Water leaving one port of a pool cleaner's valve must split between two hoses, 21 l/min to a drive jet and 11 l/min to suction jets, at up to 1.6 bar. The port belongs to a PP-GF30 cover: a bore of 13.1 mm at its narrow end and 6.5 mm deep, in a boss 18 mm across, with a key 2 mm wide and 1.4 mm thick standing 3.5 mm above its mouth, centred 8 mm from the port's axis and a quarter turn from both hoses. Both hoses are 12 mm in bore, have clamps with a 7 mm band, and leave square to the port in opposite directions; the joint is never opened, and 20,000 cleaners a year each use one.

Since the joint stays shut for life, an ultrasonic weld can replace a seal and screws. That calls for the cover's own material, PP-GF30, and an injection moulding.

The spigot starts with a 13.0 mm pilot. Above it, a band 2 mm long is 0.4 mm wider than the port's narrow end, and this is what melts into the wall. The welding horn presses on a collar 1.5 mm thick. A notch in the collar fits the port's key, so the hoses point the right way before the weld sets.

Each barb is 12.2 mm across with one 13.2 mm bead, and its 18 mm length leaves room for the clamp behind the bead. Its bore narrows from 9 mm at the tip to 8.5 mm, where 21 l/min runs at 6.2 m/s. All three axes lie in one plane, where the mould parts, with a slide for each bore.

CAD program (build123d, mm):

```python
"""Forward tee. The origin is where the three axes meet, 9 mm above the port's mouth; the spigot points to -z, the barbs lie along x, and the notch for the key is at +y."""

import math
from build123d import *

FINE_DRAFT = 0.6  # bores
PLAY, LEAD_IN = 0.2, 0.4
FAR = 400  # reach of a cut that goes through all
WELD_BITE, WELD_L = 0.4, 2  # shear band: how much wider than its socket's narrow end, and how long
WELD_COLLAR = 1.5
KEY_W = 2
KEY_T = 1.4
LINER_D = 13
PORT_MOUTH_D = 18
PORT_BORE = LINER_D + PLAY / 2
PORT_END_Z = 26
FITTING_Z = 35
FITTING_D = 15
FITTING_HALF = 7
FITTING_SPIGOT = 6
BARB_D = 12.2
BARB_BEAD_D = 13.2
BARB_BORE = 9
BARB_L = 18


def tan(degrees):
    return math.tan(math.radians(degrees))


def outline(*runs):
    """A face from runs of points: a list is a smooth curve, a single point a corner."""
    runs = [run if isinstance(run, list) else [run] for run in runs]
    with BuildSketch() as sketch:
        with BuildLine():
            for run, following in zip(runs, runs[1:] + runs[:1]):
                if len(run) > 1:
                    Spline(*run)
                if math.dist(run[-1], following[0]) > 1e-6:
                    Line(run[-1], following[0])
        make_face()
    return sketch.sketch.face()


def slab(x=(-FAR, FAR), y=(-FAR, FAR), z=(-FAR, FAR)):
    return Solid.make_box(x[1] - x[0], y[1] - y[0], z[1] - z[0], Plane((x[0], y[0], z[0])))


def pin(at, d, start, end, draft=FINE_DRAFT, plane=Plane.XY):
    """A round boss or core pin along the plane's normal: d across at start, and narrower toward end by its draft."""
    base = Plane(plane.from_local_coords((*at, start)), x_dir=plane.x_dir, z_dir=plane.z_dir * math.copysign(1, end - start))
    length = abs(end - start)
    return Solid.make_cone(d / 2, d / 2 - length * tan(draft), length, base) if draft else Solid.make_cylinder(d / 2, length, base)


def turned(*points):
    """A profile (r, z) turned about z."""
    with BuildPart() as part:
        with BuildSketch(Plane.XZ):
            add(outline(*points))
        revolve(axis=Axis.Z)
    return part.part.solid()


def barb(start, d=BARB_D, length=BARB_L):
    """A hose barb along z with one bead, solid."""
    r, bead, end = d / 2, d / 2 + (BARB_BEAD_D - BARB_D) / 2, start + length
    return turned((0, start - 1), (r, start - 1), (r, end - 6), (bead, end - 5.5), (bead, end - 5), (r - 0.3, end), (0, end))


def branch(way):
    return Plane(origin=(0, 0, 0), x_dir=(0, 1, 0), z_dir=(way, 0, 0))


FITTING_MOUTHS = [(0, 0, PORT_END_Z - FITTING_Z - FITTING_SPIGOT), (FITTING_HALF + BARB_L, 0, 0), (-FITTING_HALF - BARB_L, 0, 0)]


def fitting_bores(ways):
    """The bore of a fitting's stem, and that of each of its barbs."""
    return [pin((0, 0), BARB_BORE + 0.6, FITTING_MOUTHS[0][2], 1),
        *(branch(way) * pin((0, 0), BARB_BORE, FITTING_HALF + BARB_L, -3 if len(ways) == 1 else 0) for way in ways)]


def weld_spigot(bore, collar_d, length):
    """A fitting's end, toward -z from its shoulder: a pilot, then the band that shears into the socket. The horn bears on the notched collar."""
    band, pilot = (bore + WELD_BITE) / 2, (bore - PLAY / 2) / 2
    with BuildPart() as spigot:
        add(turned((0, WELD_COLLAR), (collar_d / 2, WELD_COLLAR), (collar_d / 2, 0), (band, 0), (band, -WELD_L), (pilot, -WELD_L - 0.3),
            (pilot, LEAD_IN - length), (pilot - LEAD_IN, -length), (0, -length)))
        add(slab((-(KEY_W + PLAY) / 2, (KEY_W + PLAY) / 2), (collar_d / 2 - KEY_T - 2 * PLAY, FAR)), mode=Mode.SUBTRACT)
    return spigot.part


ways = (1, -1)

shoulder_z = PORT_END_Z - FITTING_Z
with BuildPart() as piece:
    add(pin((0, 0), FITTING_D, -FITTING_HALF if -1 in ways else 0, FITTING_HALF, 0, branch(1)))
    if -1 not in ways:
        Sphere(FITTING_D / 2, rotation=(0, 90, 0))
    add(pin((0, 0), FITTING_D - 1.4, shoulder_z, 0, 0))
    add(Pos(0, 0, shoulder_z) * weld_spigot(PORT_BORE, PORT_MOUTH_D, FITTING_SPIGOT))
    add([branch(way) * barb(FITTING_HALF) for way in ways])
    for bore in fitting_bores(ways):
        add(bore, mode=Mode.SUBTRACT)

result = piece.part
```
